- Arm of a multirotor: carries one motor and hides its leads.
- Datum: inner end, on the arm's axis.
- Two clamps of 25 mm bore and 7 mm width grip it at 5 and 40 mm. A 3 mm dowel stands up from the bottom of each.
- The motor's axis is at 440 mm. Two M3 screws, 32 mm apart along the arm, go up into the motor's foot. Their heads, 5.5 mm across, must enter from below. They seat on an aluminium bar, 8 mm wide, that lies in the tube under its top wall from 420.5 mm to the outer end; its crown is rounded to 23 mm.
- The arm ends 30 mm beyond the motor's axis.
- On three of the six arms a landing-leg node, 20 mm wide with a 25.3 mm bore, is glued round the tube at 190 mm. These three carry the whole 5.14 kg machine when it lands.
- A plug of 12 x 5.5 mm on three leads passes through from end to end.
- Thrust is up to 22.5 N and torque 0.5 N m. The motor may rise 2 mm at most.
- Used outdoors; 150 a year.

Stiffness decides the wall. Thrust acts 396 mm beyond the outer clamp's edge. A 25 x 23 mm tube in 6061-T6 (I = 5,440 mm⁴) rises 1.2 mm there; a half-millimetre wall would rise 2.3 mm and fail. Stress is low: 9 N m / 435 mm³ = 21 MPa, or about 60 at the edge of a dowel hole. The landing legs push up 146 mm beyond the clamp's edge, with 17 N each at rest. Even ten times that gives 25 N m and 57 MPa, or about 170 at a dowel hole, against a yield of at least 240.

The 23 mm bore passes the lead's plug easily, and fits the crown of the bar, so that the screws don't dent the 1 mm wall.

Stock tube is sawn to 470 mm, and one jig drills every hole, so the motor's screws and the dowels stay in line. That matters because the dowels set the motor upright.
- Top wall: two 3.4 mm holes at 424 and 456 mm.
- Bottom wall: 6.5 mm holes under them, which let the screw heads in.
- Bottom wall at 5 and 40 mm: 3.05 mm holes, a close fit on the dowels.

Both ends and every hole are deburred inside, because the leads are drawn past them and rub there in flight.

Paint protects the outside.

CAD program (build123d, mm):

```python
"""Arm tube."""

from build123d import *

M3_LOOSE = 3.4
ROTOR_R = 500
ARM_D, ARM_BORE, ARM_ROOT, ARM_TIP = 25, 23, 60, 530
ARM_DOWEL_HOLE = 3.05
MOUNT_PITCH, KEY_HOLE = 32, 6.5  # two screws hold each motor from inside the tube
CLAMP_R = (65, 100)
BOTTOM = (Align.CENTER, Align.CENTER, Align.MIN)
TOP = (Align.CENTER, Align.CENTER, Align.MAX)
SIDES = (-1, 1)

with BuildPart() as tube:
    with BuildSketch(Plane.YZ):
        Circle(ARM_D / 2)
        Circle(ARM_BORE / 2, mode=Mode.SUBTRACT)
    extrude(amount=ARM_TIP - ARM_ROOT)
    with Locations(*[(ROTOR_R - ARM_ROOT + s * MOUNT_PITCH / 2, 0) for s in SIDES]):
        Cylinder(M3_LOOSE / 2, ARM_D, align=BOTTOM, mode=Mode.SUBTRACT)
        Cylinder(KEY_HOLE / 2, ARM_D, align=TOP, mode=Mode.SUBTRACT)
    with Locations(*[(r - ARM_ROOT, 0) for r in CLAMP_R]):
        Cylinder(ARM_DOWEL_HOLE / 2, ARM_D, align=TOP, mode=Mode.SUBTRACT)

result = tube.part
```
